Set by tweezers and held by friction, this is the hind foot of a 5 g walking insect model, about 6 mm long as on a real locust and needed 80 times a year. It turns on a 0.405 mm pin in a shin fork with a 0.52 mm slot and a rounded end of 0.60 mm radius, beside a rubber ring of 0.25 mm cord squeezed by 28%. It must bend from 30 degrees past straight to 175 degrees, lying flat along a shin that is 1.1 mm thick there, and carries up to 23 mN.

A foot in line with its pin would run into the shin when folded back. I hang it below the pin instead: the top of the heel lies at least 0.70 mm down, just outside the fork's 0.60 mm end, so it can fold flat. The other way, the stretch behind the tongue decides: with its top 0.68 mm down under the pin and 0.90 mm at the rear end, the heel would meet the underside of the shin at about 25 degrees past straight, and at the 30 asked it would cut some 0.04 mm into it. I set that stretch 0.1 mm lower, at 0.78 and 1.00 mm, and at 30 degrees it clears the shin by about 0.05 mm.

A tongue joins heel and pin, leaning 70 degrees down from the foot's line. At its eye it is 0.34 mm thick. The slot's remaining 0.18 mm is what a 0.25 mm ring needs at 28% squeeze. The eye is drilled 0.40 mm for the 0.405 mm pin, so the snug fit adds to the friction.

Below are the locust's padded heel, short middle joint and clawed toe, with four pads along the sole. These fine shapes are printed in resin with the sole down.

The model, in build123d:

```python
"""Hind foot. It hangs below its pin, so that it folds back flat along the tibia."""

import math
from bisect import bisect
from itertools import accumulate
from build123d import *

LEFT, RIGHT = -1, 1
SIDES = (LEFT, RIGHT)
DRILL_STOCK = 0.02  # printed holes leave this for the drill
PIN_BORE = 0.4
TONGUE_PLAY = 0.04
FACE_SQUEEZE = 0.25
FORK_SQUEEZE = 0.28  # the cheeks spring open by part of it
ANKLE = (1.26, 0.52, 0.6, 0.43, 0.3, 0.25)
MIDDLE_JOINT_SIZE = (1.1, 0.9)
PAD_SIZE = (1.1, 0.7)
# The heel's top is low behind the tongue, to clear the tibia at 30 degrees past straight
HIND_HEEL = [(-0.5, 0.2, -1.2, -1.0, 2, -1.1), (0, 0.46, -1.4, -0.78, 2.2, -1.05), (1.2, 0.5, -1.45, -0.7, 2.2, -1.08), (2.3, 0.46, -1.5, -0.78, 2.2, -1.15), (2.7, 0.26, -1.45, -0.98, 2, -1.2)]
HIND_PADS, HIND_HEEL_ANGLE = [(0.1, -1.35), (1.05, -1.42), (2, -1.46), (3.1, -1.55)], -70
HIND_MIDDLE_JOINT, HIND_TOE_AT, HIND_TOE_RISE = (3.05, 0, -1.22), (3.3, 0, -1.15), 4
TOE = [(0.2, 0.2, -0.22, 0.22, 2, 0), (0.9, 0.24, -0.08, 0.4, 2, 0.16), (1.5, 0.32, -0.2, 0.42, 2, 0.1), (1.9, 0.2, -0.25, 0.12, 2, -0.06)]
TOE_PAD, TOE_PAD_R, CLAW, CLAW_R = (1.8, 0, -0.34), 0.28, [(1.6, 0.12, 0.1), (2.05, 0.45, -0.1), (2.1, 0.55, -0.6)], 0.14
HIND_PIN_LENGTH = 3


def polar(r, degrees):
    return r * math.cos(math.radians(degrees)), r * math.sin(math.radians(degrees))


def sided(point, side):
    return point[0], side * point[1], *point[2:]


def even(rows, count):
    """Rows at even steps, on curves that pass through the given ones and never overshoot them."""
    flat = [(*r[:4], *(r[4] if isinstance(r[4], tuple) else (r[4], r[4])), r[5]) for r in rows]
    steps = [math.hypot(b[0] - a[0], max(abs(v - u) for u, v in zip(a[1:4], b[1:4]))) for a, b in zip(flat, flat[1:])]
    rates = [[(v - u) / h for u, v in zip(a, b)] for a, b, h in zip(flat, flat[1:], steps)]
    slopes = [rates[0], *([2 * p * q / (p + q) if p * q > 0 else 0 for p, q in zip(a, b)] for a, b in zip(rates, rates[1:])), rates[-1]]
    out = []
    for i in range(count):
        s, k = i * sum(steps) / (count - 1), 0
        while k < len(steps) - 1 and s > steps[k]:
            s, k = s - steps[k], k + 1
        t, h = s / steps[k], steps[k]
        r = [(1 + 2 * t) * (1 - t) ** 2 * a + t * (1 - t) ** 2 * h * p + t * t * (3 - 2 * t) * b + t * t * (t - 1) * h * q for a, b, p, q in zip(flat[k], flat[k + 1], slopes[k], slopes[k + 1])]
        out.append((*r[:4], (r[4], r[5]), r[6]))
    return out


def arch(x, half, high, power, mid):
    """Thirteen evenly spaced points over one half of a section, and their spacing."""
    turns = [k * math.pi / 200 for k in range(201)]
    rise = [abs(math.sin(t)) ** (2 / power) if 0 < k < 200 else 0 for k, t in enumerate(turns)]
    fine = [(x, half * math.copysign(abs(math.cos(t)) ** (2 / power), math.cos(t)), mid + high * r) for t, r in zip(turns, rise)]
    run = [0, *accumulate(math.dist(a, b) for a, b in zip(fine, fine[1:]))]
    spots = [(bisect(run, s := run[-1] * k / 12) - 1, s) for k in range(1, 12)]
    between = [tuple(a + (b - a) * (s - run[i]) / (run[i + 1] - run[i]) for a, b in zip(fine[i], fine[i + 1])) for i, s in spots]
    return [Vector(p) for p in (fine[0], *between, fine[-1])], run[-1] / 12


def outline(x, half, z0, z1, n, mid):
    edges = []
    for high, power in zip((z1 - mid, z0 - mid), n):
        points, step = arch(x, half, high, power, mid)
        ways = [Vector(0, 0, way * math.copysign(step, high)) for way in (1, -1)]
        edges.append(Edge.make_spline(points, ways, parameters=list(range(13)), scale=False))
    return Wire(edges)


def skin(rows, at=Plane.XY, count=20):
    """A smooth solid through the rows."""
    return Solid.make_loft([at * outline(*r) for r in even(rows, count)])


def cord(points, r, count=9, taper=0.0, over=0.0):
    """A round bead along a smooth line; it may thin by a share toward its end, and run over both ends."""
    path, seam, rings = Edge.make_spline([Vector(p) for p in points]), Vector(0, 1, 0), []
    for t in (k / (count - 1) for k in range(count)):
        way = path % t
        seam = (seam - way * seam.dot(way)).normalized()
        rings.append(Wire.make_circle(r * (1 - taper * t), Plane(path @ t + way * over * ((t == 1) - (t == 0)), x_dir=seam, z_dir=way)))
    return Solid.make_loft(rings)


def rod(start, end, d):
    way = Vector(end) - Vector(start)
    return Solid.make_cylinder(d / 2, way.length, Plane(start, z_dir=way))


def drilled(start, end, d):
    """A hole as it is printed, before the drill takes it to d."""
    return rod(start, end, d - DRILL_STOCK)


def along_y(start, end, d):
    return rod((0, start, 0), (0, end, 0), d)


def egg(length, d):
    """A spheroid along x."""
    with BuildPart() as shape:
        with BuildSketch():
            Ellipse(length / 2, d / 2)
            split(bisect_by=Plane.XZ)
        revolve(axis=Axis.X)
    return shape.part


def across(y):
    """A sketch plane with x and z as drawn, at y; it extrudes toward -y."""
    return Plane.XZ.offset(-y)


def squeezed(cord_d, share=FACE_SQUEEZE):
    """The room left to a ring between two faces."""
    return cord_d * (1 - share)


def ball_along_x(r):
    return Solid.make_sphere(r).rotate(Axis.Y, 90)


def pin_hole(x=0.0, z=0.0, d=PIN_BORE):
    return drilled((x, -HIND_PIN_LENGTH, z), (x, HIND_PIN_LENGTH, z), d)


def tongue(hinge, angle, length):
    """It lies against the cheek at -y, and has the ring's seat in its other face."""
    _, slot, _, eye, neck, cord_d = hinge
    with BuildPart() as plate:
        with BuildSketch(across(slot / 2 - TONGUE_PLAY)):
            Circle(eye)
            with Locations(polar(length / 2, angle)):
                Rectangle(length, 2 * neck, rotation=angle)
        extrude(amount=slot - TONGUE_PLAY)
        add(along_y(slot / 2 - squeezed(cord_d, FORK_SQUEEZE), slot, PIN_BORE + 2.6 * cord_d), mode=Mode.SUBTRACT)
    return plate.part


def clawed_toe():
    with BuildPart() as toe:
        add(skin(TOE, count=10))
        add(Pos(TOE_PAD) * ball_along_x(TOE_PAD_R))
        for side in SIDES:
            add(cord([sided(p, side) for p in CLAW], CLAW_R, taper=0.55))
    return toe.part


def sole_pads(places):
    return [Pos(x, 0, z) * Rot(0, 0, 90) * Rot(-90, 0, 0) * egg(*PAD_SIZE) for x, z in places]


with BuildPart() as foot:
    add(skin(HIND_HEEL, count=14))
    add(Pos(HIND_MIDDLE_JOINT) * egg(*MIDDLE_JOINT_SIZE))
    add(sole_pads(HIND_PADS))
    add(Pos(HIND_TOE_AT) * Rot(0, -HIND_TOE_RISE, 0) * clawed_toe())
    add(tongue(ANKLE, HIND_HEEL_ANGLE, 2 * ANKLE[2]))
    add(pin_hole(), mode=Mode.SUBTRACT)

result = foot.part
```
